The neck joins a robot's roll joint to its tilting fork. Datum: where both axes cross; x forward along the roll axis, y left, z up (mm).

- Roll reducer: output 202 across, face at x −227, 24 M8 on a 182 circle, screwed from the front.
- Shaft on x: two bearings 40 × 80 × 18, at the ends of x −227 to −137.
- Tilt reducer: output 140 across, face at y 55, 18 M10 on a 100 circle, screwed from inside.
- Trunnion: 120 spigot, face at y −55, eight M6 on a 135 circle.
- Mitre gears of 65 pitch diameter meet at the datum, in oil.
- Fork: cheeks at y ±59, bridge 90 ahead. Tilted 122.5°, it passes 73 from the roll axis near x −170.
- Hose clamp: two M6, 60 apart, about (−210, −148, 28).
- Zeroing: M12 × 1 gauge at (−209, −61, −91); 10 mm pin at (−126, −57, 0).
- Torque: 4.2 kNm peak. 300 yearly.

The neck is gearcase, bearing housing and arm at once, with a closed T-shaped room inside. Sand-cast ductile iron round one core gives that room; milling from three sides finishes the seats.

The fork's sweep fixes the waist. It narrows to about 104 mm wide and 126 high. Taken as an ellipse with an 82 mm bore, 4.2 kNm bends it by about 33 MPa. The slim waist also leaves the 18 mm rear flange open, so its screws go in from the front. That front is raw casting, on which the 24 M8 heads would sit unevenly and lose preload, so each hole has a spot face 15 mm across, cut to x −211.5 by a back-facing tool through the hole. That is 2.5 mm under the cast skin, so a low casting still cleans up; 15.5 mm of flange remains.

Both shaft bearings share one 80 mm bore, 90 mm long, cut in one set-up so they line up. From the right, a 120 mm room runs across to a 10 mm floor. It takes the trunnion's spigot, lets the mitre gear in, and gives access to the M10 screws in that floor. The head is 156 mm across, 12 mm clear of the fork's bridge.

A cast ear on the flange carries the hose clamp, and small bosses carry the gauge and the 10 mm pin. An oil plug sits on top.

CAD program (CadQuery, mm):

```python
"""Wrist neck."""

import math
import cadquery as cq

X, Y, Z = cq.Vector(1, 0, 0), cq.Vector(0, 1, 0), cq.Vector(0, 0, 1)


def plane(x, y, z, way):
    """The face at that point which looks along way."""
    return cq.Plane(cq.Vector(x, y, z), Y if abs(way.x) > 0.1 and abs(way.y) < 0.1 else X, way)


def polar(r, angle):
    return r * math.cos(math.radians(angle)), r * math.sin(math.radians(angle))


def ring(r, count, start=0):
    return [polar(r, start + 360 * k / count) for k in range(count)]


def pair(span):
    return [(-span / 2, 0), (span / 2, 0)]


def tapped(name, face, spots, m, thread, pitch=0, sink=None, depth=0):
    pitch = pitch or PITCH[m]
    core = (round(m - pitch + 0.01, 1), depth or thread + 3 * pitch)
    return name, face, spots, [*([sink] if sink else []), (m, thread), core]


def clear(name, face, spots, m, depth, sink=0):
    return name, face, spots, [*([(COUNTERBORE[m], sink)] if sink else []), (CLEARANCE[m], depth)]


def faced(name, face, d):
    return name, cq.Plane(face.origin + face.zDir * STOCK, face.xDir, face.zDir), d, STOCK, 0


def oil_port(x, y, z, depth, sink=3):
    return tapped("oil port", plane(x, y, z + sink, Z), CENTRE, PLUG_M, depth + sink, FINE, (24, sink))


def cartridge_hole(face):
    return tapped("zeroing cartridge", face, CENTRE, GAUGE_M, GAUGE_EAR + 5, GAUGE_PITCH, depth=GAUGE_EAR + 6)


def notch_hole(face):
    return "gauge notch", face, CENTRE, [(NOTCH_D, NOTCH_SUNK), (NOTCH_D - 0.2, NOTCH_SUNK + 1)]


def clamp_holes(face, span, m):
    return tapped("conduit clamp", face, pair(span), m, 2.5 * m - 3)


GAUGE_M = 12
GAUGE_PITCH = 1
GAUGE_EAR = 24
NOTCH_D = 10
NOTCH_SUNK = 8
PITCH = {3: 0.5, 4: 0.7, 5: 0.8, 6: 1, 8: 1.25, 10: 1.5, 12: 1.75, 16: 2, 20: 2.5, 24: 3}
CLEARANCE = {3: 3.4, 4: 4.5, 5: 5.5, 6: 6.6, 8: 9, 10: 11, 12: 13.5, 16: 17.5}
COUNTERBORE = {5: 10, 6: 11, 8: 15, 10: 18, 12: 20, 16: 26}
FINE, PLUG_M = 1.5, 16  # DIN 908 oil plugs
STOCK = 3  # on cast faces that are machined
SPOT_DEEP = 2.5  # under a cast skin: the spot face for a screw's head
F8 = 0.1  # on the diameter of a milled seat that takes the pilot of a bought unit
CENTRE = [(0, 0)]
BEARINGS = {"6208": (40, 80, 18)}
SMALL_SPAN, SMALL_M = 60, 6
A4_OUT_BOLTS = [polar(91, side + off) for side in (0, 90, 180, 270) for off in range(-30, 31, 12)]
A4_OUT_R = 101  # hollow cycloidal reducer 73:1, 1900 Nm
A5_OUT_R, A5_OUT_BOLTS = 70, ring(50, 18, 10)  # cycloidal reducer 79:1, 2000 Nm
A4_MARK = polar(109, -123.75)  # between two screws of the case
NECK_REAR, NECK_FLANGE, NECK_R, NECK_HALF, NECK_HEAD, NECK_FLOOR = -227, -209, 106, 55, 78, 45
NECK = [(-214, -78, 78, -80, 80, 2, 0), (-185, -64, 64, -74, 74, 2.2, 0), (-140, -55, 55, -67, 67, 2.6, 0), (-90, -52, 52, -63, 63, 3.2, 0), (-30, -51, 51, -63, 63, 3.6, 0)]
NECK_BORE, TRUNNION_SCREWS = 90, ring(67.5, 8, 22.5)
NECK_MARK, A5_MARK_R = plane(NECK_FLANGE, *A4_MARK, X), 126
A5_NOTCH_FACE = plane(-A5_MARK_R, -57, 0, -Y)
NECK_CLAMP = cq.Plane(
    cq.Location((0, 0, 0), (1, 0, 0), 55)
    * cq.Location((-210, -62, 137))
    * cq.Location((0, 0, 0), (0, 0, 1), 20)
    * cq.Location((0, 0, 0), (0, 1, 0), 90)
)
NECK_EAR, NECK_EAR_T = [(-42, -14), (69, -14), (44, 26), (-42, 14)], 18
# name, plane, diameter, depth, lead
NECK_SEATS = [
    faced("flange rim", plane(NECK_REAR - 5, 0, 0, -X), 246),
    ("A4 carrier pilot", plane(NECK_REAR - 5, 0, 0, -X), 2 * A4_OUT_R + F8, 5, 0.5),
    ("tube bearings", plane(NECK_REAR, 0, 0, -X), BEARINGS["6208"][1], NECK_BORE, 1),
    ("way for the mitre gear", plane(NECK_REAR + NECK_BORE, 0, 0, -X), 75, 10, 0),
    ("flat on the flank", plane(-158, 63, 0, Y), 36, 8, 0),
    faced("left rim", plane(0, NECK_HALF + 2, 0, Y), 160),
    ("A5 carrier pilot", plane(0, NECK_HALF + 2, 0, Y), 2 * A5_OUT_R + F8, 2, 0.5),
    faced("right face", plane(0, -NECK_HALF, 0, -Y), 160),
    ("gear room", plane(0, -NECK_HALF, 0, -Y), 120, NECK_HALF + NECK_FLOOR, 1)]
# name, plane, spots, steps (diameter, depth)
NECK_HOLES = [
    clear("A4 carrier", plane(NECK_FLANGE, 0, 0, X), A4_OUT_BOLTS, 8, 19, SPOT_DEEP),  # back-faced through the holes
    clear("A5 carrier", plane(0, NECK_HALF, 0, Y), A5_OUT_BOLTS, 10, 11),
    tapped("trunnion", plane(0, -NECK_HALF, 0, -Y), TRUNNION_SCREWS, 6, 13),
    oil_port(-120, 0, 62, 24, sink=6), cartridge_hole(NECK_MARK), notch_hole(A5_NOTCH_FACE),
    clamp_holes(NECK_CLAMP, SMALL_SPAN, SMALL_M)]


def spin(corners, on):
    """Revolves corners (r, z) about the plane's normal."""
    profile = cq.Workplane(cq.Plane(on.origin, on.xDir, on.yDir * -1))
    return profile.polyline(corners).close().revolve(360, (0, 0, 0), (0, 1, 0))


def pad(face, wide, high, deep, r=8):
    """A drafted boss whose top is the face."""
    grow = deep * math.tan(math.radians(6))
    top = cq.Sketch().rect(wide, high).vertices().fillet(r)
    foot = cq.Sketch().rect(wide + 2 * grow, high + 2 * grow).vertices().fillet(r + grow)
    return cq.Workplane(face).placeSketch(top, foot.moved(cq.Location((0, 0, -deep)))).loft()


def machine(piece, seats):
    for _, face, d, depth, lead in seats:
        r = d / 2
        mouth = [(r, -lead), (r + lead, 0), (r + lead, STOCK)] if lead else [(r, 1)]
        piece = piece.cut(spin([(0, -depth), (r, -depth), *mouth, (0, mouth[-1][1])], face))
    return piece


def drill(piece, patterns):
    for _, face, spots, steps in patterns:
        tops = [-0.5] + [depth for _, depth in steps]
        wall = [(d / 2, -z) for (d, depth), top in zip(steps, tops) for z in (top, depth)]
        tip = (0, -tops[-1] - 0.6 * wall[-1][0])
        tool = spin([(0, 0.5), *wall, tip], plane(0, 0, 0, Z)).val()
        tools = [tool.moved(face.location * cq.Location((x, y, 0))) for x, y in spots]
        piece = piece.cut(cq.Workplane(obj=cq.Compound.makeCompound(tools)))
    return piece


def section(x, y0, y1, z0, z1, n, mid, slope, spans):
    """The outline across x: y0 to y1 wide at height mid, z0 to z1 high. n: 2 is an ellipse, 6 nearly square. slope: the draft."""
    y, half, edges = (y0 + y1) / 2, (y1 - y0) / 2, []
    for high in (z1 - mid, z0 - mid):
        lean = min(slope * abs(high), 0.6 * half)
        turns = [k * math.pi / 400 for k in range(401)]
        rise = [abs(math.sin(t)) ** (2 / n) if 0 < k < 400 else 0 for k, t in enumerate(turns)]
        fine = [cq.Vector(x, y + (half - lean * r) * math.copysign(abs(math.cos(t)) ** (2 / n), math.cos(t)), mid + high * r) for t, r in zip(turns, rise)]
        run = [0]
        for a, b in zip(fine, fine[1:]):
            run.append(run[-1] + (b - a).Length)
        points = [fine[0]]
        for k in range(1, spans):
            s = run[-1] * k / spans
            i = sum(length <= s for length in run) - 1
            points.append(fine[i] + (fine[i + 1] - fine[i]) * ((s - run[i]) / (run[i + 1] - run[i])))
        points.append(fine[-1])
        ways = [cq.Vector(0, -lean, way * high).normalized() * (run[-1] / spans) for way in (1, -1)]
        edges.append(cq.Edge.makeSpline(points, tangents=ways, parameters=[float(k) for k in range(spans + 1)], scale=False))
    return cq.Wire.assembleEdges(edges)


def even(rows, count=16):
    """Rows at even steps, on curves that pass through the given ones and never overshoot them."""
    steps = [math.hypot(b[0] - a[0], max(abs(v - u) for u, v in zip(a[1:5], b[1:5]))) for a, b in zip(rows, rows[1:])]
    rates = [[(v - u) / h for u, v in zip(a, b)] for a, b, h in zip(rows, rows[1:], steps)]
    slopes = [rates[0], *([2 * p * q / (p + q) if p * q > 0 else 0 for p, q in zip(a, b)] for a, b in zip(rates, rates[1:])), rates[-1]]
    out = []
    for i in range(count):
        s, k = i * sum(steps) / (count - 1), 0
        while k < len(steps) - 1 and s > steps[k]:
            s, k = s - steps[k], k + 1
        t, h = s / steps[k], steps[k]
        out.append([(1 + 2 * t) * (1 - t) ** 2 * a + t * (1 - t) ** 2 * h * p + t * t * (3 - 2 * t) * b + t * t * (t - 1) * h * q
                    for a, b, p, q in zip(rows[k], rows[k + 1], slopes[k], slopes[k + 1])])
    return out


def flowing(rows, draft=1.5, spans=12):
    """A smooth solid along x through rows (x, y0, y1, z0, z1, n, mid)."""
    return cq.Solid.makeLoft([section(*r, math.tan(math.radians(draft)), spans) for r in even(rows)])


def neck_skin():
    ear = (
        cq.Workplane(NECK_CLAMP)
        .placeSketch(cq.Sketch().polygon([*NECK_EAR, NECK_EAR[0]]).vertices("<X").fillet(8))
        .extrude(-NECK_EAR_T)
        .faces(cq.selectors.ParallelDirSelector(NECK_CLAMP.zDir))
        .edges()
        .fillet(1.5)
    )
    rear = NECK_REAR - 5 - STOCK
    flange = cq.Workplane("YZ", origin=(rear, 0, 0)).circle(NECK_R).extrude(NECK_FLANGE - rear).edges(">X").fillet(5)
    head = cq.Workplane(plane(0, -NECK_HALF - STOCK, 0, Y)).circle(NECK_HEAD).extrude(2 * NECK_HALF + 2 + 2 * STOCK)
    # the corners where the tube meets the flange and the head
    at_flange = cq.selectors.BoxSelector((NECK_FLANGE - 1, -92, -92), (NECK_FLANGE + 1, 92, 92), boundingbox=True)
    at_head = cq.selectors.BoxSelector((-85, -56, -70), (-40, 56, 70), boundingbox=True)
    return (
        cq.Workplane(obj=flowing(NECK))
        .union(flange)
        .edges(at_flange)
        .fillet(4)
        .union(head)
        .edges(at_head)
        .fillet(5)
        .union(cq.Workplane(NECK_MARK).circle(12).extrude(rear - NECK_FLANGE))
        .union(pad(A5_NOTCH_FACE, 22, 22, 8))
        .union(ear)
    )


def neck_room():
    tube = spin([(0, -270), (98, -270), (98, NECK_REAR - STOCK), (37, NECK_REAR - STOCK),
                 *[(r, NECK_REAR + NECK_BORE + x) for r, x in ((37, -5), (34, -2), (34, 6), (41, 9))], (41, -30), (0, -30)], plane(0, 0, 0, X))
    head = spin([(0, -90), (57, -90), (57, NECK_FLOOR - STOCK), (25, NECK_FLOOR - STOCK), (25, NECK_HALF + 2), (67, NECK_HALF + 2), (67, 90), (0, 90)], plane(0, 0, 0, Y))
    return tube.union(head)


piece = neck_skin().cut(neck_room())
piece = machine(piece, NECK_SEATS)
result = drill(piece, NECK_HOLES)
```
